A swimming toy's tail turns on an upright 2 mm pin, and this piece holds the pin's upper end. Zero is the pin's axis, X forward; heights are from the hull's flat roof.

The ABS roof ends at X = 18. It has two pilot holes for 2 mm thread-forming screws, at X = 20.7 and 27.5, and a round mast at X = 34, 4.35 mm across at its foot. All lie on the centre line. The tail's tongue swings 16° each way with its top 0.2 mm below roof level. The pin's head is 3 mm across and 0.6 mm high. A shell above leaves 2.6 mm of height at 5.5 mm off the centre line, and 3.8 mm over the pin. Behind the axis, stay within 6.5 mm of it.

A push on the tail brings about 80 N across and 80 N fore-and-aft to the pin, briefly. The space floods with pool water. We need 200,000 a year.

The pin stands 18 mm beyond the roof's edge, so this is a short cantilever, loaded mostly in its own plane. A flat plate suits that, and injection-moulded ABS does not corrode in pool water.

The plate is 2.4 mm thick, which leaves 0.2 mm under the shell at 5.5 mm off centre. It is 11 mm wide from the rear screw to past the roof's edge, then narrows to a 4 mm radius round the pin. At the rear screw hole the crosswise load gives 80 x 20.7 = 1,660 N mm. With a 2.2 mm hole in the 11 mm width that is about 34 MPa, plus 4 MPa from the direct pull. ABS yields a little above 40 MPa, so this serves for a brief load only.

The pin's hole is 2.2 mm, so the pin drops in freely. A 4.5 mm hole fits over the mast, which locates the plate while two screws clamp it. The tool parts at half thickness.

CAD program (build123d, mm):

```python
"""Tail bracket. Carries the upper hole of the first hinge.

Here X runs aft from the toy's nose and Z up from its belly: the pin's axis is at X = 137, Y = 0, and the hull's flat roof at Z = BRACKET_Z.
"""

import math
from itertools import pairwise
from build123d import *

WALL = 1.3  # head shells
PLAY = 0.2  # between mouldings
SCREW_D = 2.0
BODY = [
    (0, 21, 6, 10, 26.5, 2.2, 2.8),
    (10, 21.5, 2.5, 10, 27.5, 2.2, 2.9),
    (20, 22, 1, 9.5, 31, 2.3, 3.0),
    (40, 24, 0, 9.5, 38, 2.4, 3.1),
    (65, 26.5, 0, 9.5, 45.5, 2.4, 3.0),
    (90, 26.3, 1.5, 10.5, 52, 2.3, 2.7),
    (115, 23.7, 5.5, 13.5, 55.3, 2.2, 2.3),
    (135, 21, 10, 18.5, 55.7, 2.1, 2.1),
    (165, 17.7, 15, 25, 52.3, 2.1, 2.0),
    (190, 15, 18, 27.5, 47.3, 2.1, 2.0),
    (210, 12.5, 20.5, 29, 43.5, 2.1, 2.0),
    (235, 9.3, 23, 30, 40.5, 2.1, 2.1),
    (250, 7.4, 24.3, 30, 38.8, 2.1, 2.1),
    (275, 4.5, 25.5, 30, 35.5, 2.1, 2.1),
]
SNOUT_X, SNOUT_L = 0.5, 15
HINGE_X = [137, 171, 192.5, 212.5, 239, 252, 265]
POINT_R = [4, 4.5, 5, 4.5, 4, 3.5, 3.5]  # the rounded point round each pivot hole
TONGUE_W = [9.4, 8.6, 8, 7.4, 5.8, 5.3, 5]
POINT_T = [2, 1.5, 1.4, 1.2, 1.05, 1.05, 1.05]  # the least thickness of the points over and under the tongues
PIN_D = 2
BAY_X = (31, 81)
HULL_X = (BAY_X[0], 119.5)  # inside
ANTENNA_X = 103
MAST_D = 4.2
BRACKET_SCREWS, BRACKET_W, BRACKET_T = [(109.5, 0), (116.3, 0)], 11, 2.4


def curve(rows):
    """A smooth function of the first column that passes through the other columns and never overshoots them."""
    rates = [[(v - u) / (b[0] - a[0]) for u, v in zip(a[1:], b[1:])] for a, b in pairwise(rows)]
    ways = [rates[0], *([2 * p * q / (p + q) if p * q > 0 else 0 for p, q in zip(a, b)] for a, b in pairwise(rates)), rates[-1]]

    def at(x):
        k = sum(x > row[0] for row in rows[1:-1])
        h = rows[k + 1][0] - rows[k][0]
        t = (x - rows[k][0]) / h
        return [(1 + 2 * t) * (1 - t) ** 2 * a + t * (1 - t) ** 2 * h * p + t * t * (3 - 2 * t) * b + t * t * (t - 1) * h * q
                for a, b, p, q in zip(rows[k][1:], rows[k + 1][1:], ways[k], ways[k + 1])]

    return at


def blunt(x, start, length):
    """How much of its full size a round nose has reached at x."""
    return (1 - max(1 - (x - start) / length, 0) ** 2.2) ** (1 / 2.2)


body_line = curve(BODY)


def girth(x, wall=0):
    """The body at x, so far under its skin: half width, belly, widest line, back, fullness above and below."""
    half, low, mid, top, above, below = body_line(x)
    inset = [wall * math.hypot(1, b - a) for a, b in zip(body_line(x - 0.5), body_line(x + 0.5))]
    nose = blunt(x, SNOUT_X + wall, SNOUT_L - wall)
    return (half - inset[0]) * nose, mid + (low + inset[1] - mid) * nose, mid, mid + (top - inset[3] - mid) * nose, above, below


def skin_z(x, y, side, wall=0):
    """Height of the back (side 1) or of the belly (side -1) at x, y."""
    half, low, mid, top, above, below = girth(x, wall)
    z, full = (top, above) if side > 0 else (low, below)
    return mid + (z - mid) * (1 - abs(y / half) ** full) ** (1 / full)


def seat_z(k, side):
    """The upper (side 1) or lower (side -1) face that the tongue of hinge k turns against."""
    if (k, side) == (0, 1):
        return round(skin_z(HINGE_X[0], BRACKET_W / 2, 1, WALL) - 0.3 - BRACKET_T, 1)
    return round(skin_z(HINGE_X[k] + 2, TONGUE_W[k] / 2 + 1.3, side) - side * POINT_T[k], 1)


BRACKET_Z = seat_z(0, 1)

with BuildPart() as bracket:
    with BuildSketch(Plane.XY.offset(BRACKET_Z)):
        with Locations((ANTENNA_X, 0), (HINGE_X[0], 0)):
            Circle(POINT_R[0])
        flank = [(ANTENNA_X, POINT_R[0]), (BRACKET_SCREWS[1][0], BRACKET_W / 2), (HULL_X[1] + 4, BRACKET_W / 2), (HINGE_X[0], POINT_R[0])]
        Polygon(*[(x, -y) for x, y in flank], *flank[::-1], align=None)
    extrude(amount=BRACKET_T)
    with Locations((HINGE_X[0], 0, BRACKET_Z)):
        Hole((PIN_D + PLAY) / 2)
    with Locations((ANTENNA_X, 0, BRACKET_Z)):
        Hole(MAST_D / 2 + 0.15)
    with Locations(*[(x, y, BRACKET_Z) for x, y in BRACKET_SCREWS]):
        Hole(SCREW_D / 2 + 0.1)

result = bracket.part
```
